To change the wheel of a thread grinding machine, a lever hoist swings the wheel, with its hub and flange, onto the work table, and it needs a fixed point overhead. That point lies on the underside of a beam in the welded steel frame, a hollow section 40 mm wide with a 3 mm wall; measured from the point, the door locks leave 150 mm free to either side along the beam. The hoist's hook needs a 30 mm eye, the load is 700 N with the lifting gear and may be pulled up to 30° out of plumb across the beam, oil mist settles on everything there, and 40 are needed a year.

The lug has to hold 700 N under a narrow beam, including when the hoist pulls sideways. I cut it by laser from 10 mm S235, which welds readily to the steel frame.

The plate stands along the beam, where it gets an 80 mm root. Across the beam there would be only 40 mm.

The sideways pull decides the stress. It is 700 × tan 30° = 404 N, and it acts on the eye's lower edge, 63 mm below the beam. The root's section modulus is 80 × 10² / 6 = 1,333 mm³, so the plate bends with 404 × 63 / 1,333 = 19 N/mm², far below the steel's 235. The beam's 3 mm wall, also S235, is loaded harder. Taken as a strip 80 mm long across the 34 mm between the beam's side walls, it has a section modulus of 80 × 3² / 6 = 120 mm³ and bends with (404 × 63 / 2 + 700 × 34 / 4) / 120 = 156 N/mm², two thirds of 235. It holds, but the wall sets the limit, not the plate.

The 30 mm eye begins 33 mm under the beam, which leaves room for the hook's tip. Below it 17 mm of plate remain. The outline narrows from 80 to 60 mm and has 25 mm radii at the bottom.

CAD program (FreeCAD, mm):

```python
"""Hoist lug, in the machine's coordinates: x along the beam, y across it, z up from the floor.

The point on the beam's underside is (-60, 660, 2118).
"""

import FreeCAD as App
import Part
from FreeCAD import Vector


def about(middle, size):
    return middle - size / 2, middle + size / 2


def mid(span):
    return sum(span) / 2


ROOF = 2200
TUBE = 40
Y_TRACK = (640, 680)
Z_EAVE = (ROOF - 42, ROOF - 2)
HOIST_X = -60

y, top = about(mid(Y_TRACK), 10), Z_EAVE[0] - TUBE
thickness = y[1] - y[0]
bottom = top - 80

outline = [
    Vector(HOIST_X + x, y[0], z)
    for x, z in [(40, top), (30, bottom), (-30, bottom), (-40, top)]
]
part = Part.Face(Part.makePolygon(outline + outline[:1])).extrude(Vector(0, thickness, 0))

lower_corners = [
    e for e in part.Edges
    if abs(e.CenterOfMass.y - mid(y)) < 0.01 and abs(e.CenterOfMass.z - bottom) < 0.01
]
part = part.makeFillet(25, lower_corners)

bore = Part.makeCylinder(30 / 2, thickness, Vector(HOIST_X, y[0], top - 48), Vector(0, 1, 0))
result = part.cut(bore)
Part.show(result)
```
